- Supports the spring that pushes a carbon brush up against a positioner's turntable.
- Datum: the brush's upright axis, and the spring's lower end as height 0.
- Spring: 20 mm outside diameter, 31 N when the brush is new, of which 3 N carry the brush's weight. It must not slip sideways.
- Brush holder: its flat back is 19 mm behind the axis, 37 mm wide, from 40 to 70 mm high. Two M4 threads are 18 mm apart at 55 mm.
- An insulating plate is screwed on behind the holder by the same screws. A thin sheet may lie between them.
- Brush leads hang down on both sides, 31 mm apart at the seat.
- Two screw heads of 12 mm sit 27.5 mm either side of the axis at height 18 mm, close to the insulating plate. Keep 8 mm away from them.
- Carbon dust, spatter.
- 300 a year.

The spring's force has to travel 40 mm up to the holder, past two screw heads. One strip of sheet does this: a seat, a leg up the back and a tab between holder and insulator, held by the screws already there.

The seat is 26 mm wide, so it fits between the leads. Its bent side lips leave 23 mm for the 20 mm spring. They slope down toward the front.

The leg is 14 mm wide and passes midway between the screw heads. The spring pushes 19.75 mm in front of it, so it bends with 31 × 19.75 = 612 N mm. In 1.5 mm sheet that is 117 MPa, which DC01 bears without yielding.

The tab is 32 × 30 mm with two 4.5 mm holes, and covers the height of the holder's back. All bends have the same 1.5 mm inside radius, so one brake tool makes them. Zinc keeps rust off.

The model, in OpenSCAD:

```openscad
// Spring seat. About the brush's axis; the spring stands on z = 0, between two sloping lips.

$fn = 96;

CLEAR_M4 = 4.5;
BRUSH_W = 32;
BRUSH_T = 25;
HOLDER_Z = 509;
HOLDER_H = 30;
HOLDER_BACK = 6.5;
HOLDER_SCREW_PITCH = 18;
SEAT_Z = 469;
SEAT_W = 26;
SEAT_T = 1.5;
SEAT_LIP = 12;
SEAT_LIP_FRONT = 5;
SEAT_LEG_W = 14;

t = SEAT_T;
bend = 2 * SEAT_T;
rise = HOLDER_Z + HOLDER_H / 2 - SEAT_Z;
back = BRUSH_T / 2 + HOLDER_BACK + t;
eps = 0.01;

// Stands an XY profile up in x and z at the given y; extrudes toward -y.
module at_y(y) {
    translate([0, y, 0]) rotate([90, 0, 0]) children();
}

module rounded_rectangle(w, h, r) {
    offset(r = r) square([w - 2 * r, h - 2 * r], center = true);
}

// A right-angle bend toward +x and its leg up z; the origin lies on the outer face, where the bend begins.
module flange(length, leg, t, r) {
    rotate([90, 0, 0])
        linear_extrude(length, center = true) {
            intersection() {
                translate([0, r + t]) difference() {
                    circle(r + t);
                    circle(r);
                }
                square(r + t);
            }
            translate([r, r + t]) square([t, leg - r - t]);
        }
}

module spring_tray() {
    difference() {
        union() {
            translate([-(SEAT_W / 2 - bend), -SEAT_W / 2, -t])
                cube([SEAT_W - 2 * bend, SEAT_W, t]);
            translate([-SEAT_LEG_W / 2, 0, -t])
                cube([SEAT_LEG_W, back - bend, t]);
            for (turn = [0, 180])
                rotate([0, 0, turn])
                    translate([SEAT_W / 2 - bend, 0, -t])
                        flange(SEAT_W, SEAT_LIP, t, t);
        }
        // slope of the lips
        rotate([90, 0, 90])
            linear_extrude(2 * SEAT_W, center = true)
                polygon([
                    [-SEAT_W / 2, SEAT_LIP_FRONT - t],
                    [SEAT_W / 2, SEAT_LIP - t],
                    [SEAT_W / 2, SEAT_LIP - t + 1],
                    [-SEAT_W / 2 - 1, SEAT_LIP - t + 1],
                    [-SEAT_W / 2 - 1, SEAT_LIP_FRONT - t]
                ]);
    }
}

difference() {
    union() {
        spring_tray();
        translate([0, back - bend, -t])
            rotate([0, 0, 90])
                flange(SEAT_LEG_W, rise, t, t);
        at_y(back)
            translate([0, rise, 0])
                linear_extrude(t) rounded_rectangle(BRUSH_W, HOLDER_H, 2);
    }
    for (side = [-1, 1])
        at_y(back + eps)
            translate([side * HOLDER_SCREW_PITCH / 2, rise, 0])
                cylinder(d = CLEAR_M4, h = t + 2 * eps);
}
```
